Two batteries, each 353 x 175 x 190 mm and 26 kg, must slide out of a robot's side together and lock home again. Design their carrier. The datum is the middle of its underside, with +x pointing out of the robot.

- It slides on two plastic strips, 30 wide, at y ±153.
- Two M6 screws hold it at (194, ±153).
- A steel rail at x −181.7 is its rear stop.
- The batteries stand side by side, long sides along x. Their lower edges are bevelled by 3 mm, which clears a tray's bends. A strap over them is screwed down with M5 at (60, ±191), 110 mm up.
- A power plug is bolted to its rear by two M5 clinch studs, pressed into the carrier at y ±28, 146 mm up.
- The bay is 405 wide.

One person pulls it onto a trolley by hand. Indoors; 80 a year.

A folded tray holds the batteries low and needs no welding. I use 1.9 mm DC01, laser-cut, bent and zinc-plated. Inside it measures 354 x 351, which leaves 1 mm each way, so the batteries cannot shift.

The side walls rise 110 mm and turn outwards into lips. These stiffen the walls and take clinch nuts for the strap. They end at y ±199, inside the bay.

The rear wall goes up to 160, because the plug's studs sit at 146. The front wall turns out by 27 mm and down by 25, which makes a pull lip 220 wide with room for fingers behind it. Square from the laser, its edges would cut a hand that pulls over 52 kg. So the maker breaks the blank's whole outline by 0.3 mm on both faces, with a hand deburring tool before bending; that covers all edges that a hand meets. The holes for the clinch nuts and studs stay sharp, because these need that metal to hold. A note in the program asks for this, and the solid leaves out so small a break.

Four ears extend the floor over the plastic strips. The front pair has 6.6 mm holes for the M6 screws; the rear pair reaches x −181 and stops against the rail if the cassette is pushed too far. The walls stop short of the corners, so each folds freely.

The part in CadQuery (millimetres):

```python
"""Cassette."""

import cadquery as cq

THIN = 1.9
CLEAR = {3: 3.4, 4: 4.5, 5: 5.5, 6: 6.6, 8: 9, 10: 11}
THIN_R = 2
CASSETTE_IN = (354, 351)
CASSETTE_H = 110
CASSETTE_BACK = 160
CASSETTE_LIP = 199
PULL = (27, 25)
RUNNER = ((-181, 206), 30)
RUNNER_Y = 153
CASSETTE_SCREW_X = 194
STRAP_X = 60
STRAP_SCREW_Y = 191
PLUG_STUDS = [(-28, 146), (28, 146)]


def both(v):
    return -v, v


def folded(points, t, r):
    """Section of bent sheet, t thick on the left of the path; r is the inner radius."""
    path = [cq.Vector(*p) for p in points]
    lefts = [cq.Vector(a.y - b.y, b.x - a.x).normalized() * t for a, b in zip(path, path[1:])]
    other = [
        p + (a + b) * (1 / (1 + a.dot(b) / t**2))
        for p, a, b in zip(path, lefts[:1] + lefts, lefts + lefts[-1:])
    ]
    section = cq.Sketch().polygon([*path, *other[::-1], path[0]])
    for a, b, c, twin in zip(path, path[1:], path[2:], other[1:]):
        left = (b - a).cross(c - b).z > 0
        for corner, radius in ((b, r + t * left), (twin, r + t * (not left))):
            nearest = cq.selectors.NearestToPointSelector(corner.toTuple())
            section = section.reset().vertices(nearest).fillet(radius)
    return section.reset()


CASSETTE_SCREWS = [(CASSETTE_SCREW_X, y) for y in both(RUNNER_Y)]
CASSETTE_HALF = [v / 2 + THIN for v in CASSETTE_IN]


# Hands meet the cut edges: break the blank's outline 0.3 on both faces before bending, but not the clinch holes. The solid leaves it square
def make_cassette():
    (x, y), relief, low = CASSETTE_HALF, 8, CASSETTE_H - THIN
    sides = folded(
        [(-CASSETTE_LIP, low), (-y, low), (-y, 0), (y, 0), (y, low), (CASSETTE_LIP, low)],
        THIN,
        THIN_R,
    )
    ends = folded(
        [(-x, CASSETTE_BACK), (-x, 0), (x, 0), (x, low), (x + PULL[0], low), (x + PULL[0], low - PULL[1])],
        THIN,
        THIN_R,
    )
    # ears: the front ones are screwed down, and the rear ones stop it against the rail
    ear_x = (RUNNER[0][0], CASSETTE_SCREW_X + 9)
    ears = (
        cq.Workplane("XY")
        .pushPoints([(sum(ear_x) / 2, v) for v in both(RUNNER_Y)])
        .rect(ear_x[1] - ear_x[0], 32)
        .extrude(THIN)
        .edges("|Z")
        .fillet(4)
    )
    screws = cq.Workplane("XY").pushPoints(CASSETTE_SCREWS).circle(CLEAR[6] / 2).extrude(THIN)
    straps = (
        cq.Workplane("XY", origin=(0, 0, low))
        .pushPoints([(STRAP_X, v) for v in both(STRAP_SCREW_Y)])
        .circle(6.4 / 2)
        .extrude(THIN)
    )
    studs = cq.Workplane("YZ", origin=(-x, 0, 0)).pushPoints(PLUG_STUDS).circle(5 / 2).extrude(THIN)
    return (
        cq.Workplane("YZ")
        .placeSketch(sides)
        .extrude(x - relief, both=True)
        .union(cq.Workplane("XZ").placeSketch(ends).extrude(110, both=True))
        .union(ears)
        .cut(screws)
        .cut(straps)
        .cut(studs)
    )


result = make_cassette()
```
